We hang a prosthetic arm on the 11 mm plywood wall of a box. I need the part inside the box that spreads the pull of the arm's bolts over the wood.

Take the arm's centre on the wall's inner face as datum, x to the back and y up. Four M6 bolts with 10 mm heads pass at x = ±30, y = ±30. A 25 mm hole in the wall at the centre lets wires through. The arm's own flange on the outside is 92 wide and 130 high, on the same centre. A cable grommet with a 31 mm flange sits at x = −64, y = −32; stay clear of it.

The arm's worst moment is 36 N m, in the vertical plane. Dry room, two a year.

36 N m over bolt rows 60 mm apart is 600 N a row, or 300 N a bolt. A bare 10 mm head round a 6.6 mm hole has 44 mm² of contact, so it would press on the plywood with 6.8 MPa and could sink in over time. A plate under all four heads spreads that.

It is 92 x 130 mm, like the flange outside, so the wood is clamped between equal faces. That width also leaves 2.5 mm to the grommet, whose flange begins at x = −48.5.

The centre hole is 29 mm, 2 mm back from the wood's edge all round, so the wires rest on wood and not on a metal edge. The corners have an 8 mm radius.

Aluminium 5052, 3.04 mm thick, is laser-cut flat and deburred. It needs no bend, thread or tool.

CAD program (FreeCAD, mm):

```python
"""Backing plate."""

import FreeCAD as App
import Part
from FreeCAD import Vector

M6_CLEAR = 6.6
PLATE_H = 130
PLATE_W, BACKING_T = 92, 3.04
SHOULDER_BOLTS = [(y, z) for y in (-30, 30) for z in (-30, 30)]  # M6 on a 60 mm square
ROOT_HOLE = 25

plate = Part.makeBox(PLATE_W, PLATE_H, BACKING_T, Vector(-PLATE_W / 2, -PLATE_H / 2, 0))
corners = [e for e in plate.Edges if abs(e.Length - BACKING_T) < 1e-6]
plate = plate.makeFillet(8, corners)

holes = [Part.makeCylinder(ROOT_HOLE / 2 + 2, BACKING_T + 2, Vector(0, 0, -1))]
for y, z in SHOULDER_BOLTS:
    holes.append(Part.makeCylinder(M6_CLEAR / 2, BACKING_T + 2, Vector(y, z, -1)))

result = plate.cut(holes)
Part.show(result)
```
